The oil sump in the bed of a gear hobbing machine has a hatch in its rear wall, through which the pump's strainer is cleaned once a year. The oil stands about halfway up the hatch, so the joint has to be tight.

- Opening: 230 × 170 mm with 20 mm corner radii, in a machined iron wall.
- Cover: flat steel, 286 × 226 × 8 mm, with 14 mm corner radii.
- Eight M8 screws: at the corners and the middles of the sides, on a rectangle of 258 × 198 mm centred on the opening.
- Mineral gear oil, no pressure beyond its own depth, workshop temperature.
- It should survive being taken off and refitted. 20 a year.

Mineral oil and yearly reuse point to NBR rubber. Paper would tear when the cover comes off, and liquid sealant would have to be scraped off each time.

The gasket follows the cover outside and the opening inside, which gives a band 28 mm wide all round. The screws run down its middle. Their 9 mm holes leave 9.5 mm of rubber on either side, so a broad seal lies between the oil and each screw.

I take 2 mm sheet, squeezed to 1.6 mm. That 20% fills the small unevenness of the machined wall without pushing rubber out between the screws, which stand at most 129 mm apart. The 8 mm cover is stiff enough to press evenly over that distance.

It is one flat piece with no joints at the corners. At 20 a year it's cut by laser, so no punching die is needed.

The model, in CadQuery:

```python
"""Hatch gasket."""

import cadquery as cq


def both(half, middle=0):
    return middle - half, middle + half


def grid(us, vs):
    return [(u, v) for u in us for v in vs]


CLEARANCE = {4: 4.5, 5: 5.5, 6: 6.6, 8: 9, 10: 11, 12: 13.5, 16: 17.5, 20: 22, 24: 26}
COVER_GASKET_T = 2
HATCH = (230, 170)
HATCH_COVER = (286, 226)
HATCH_BOLTS = grid((-129, 0, 129), both(99)) + grid(both(129), [0])


def pad(size, height, r):
    """A rectangle about the origin with rounded corners, from z = 0 up to height."""
    return cq.Workplane("XY").rect(*size).extrude(height).edges("|Z").fillet(r)


gasket = (
    pad(HATCH_COVER, COVER_GASKET_T, r=14)
    .cut(pad(HATCH, COVER_GASKET_T, r=20))
    .cut(cq.Workplane("XY").pushPoints(HATCH_BOLTS).circle(CLEARANCE[8] / 2).extrude(COVER_GASKET_T))
)

result = gasket
```
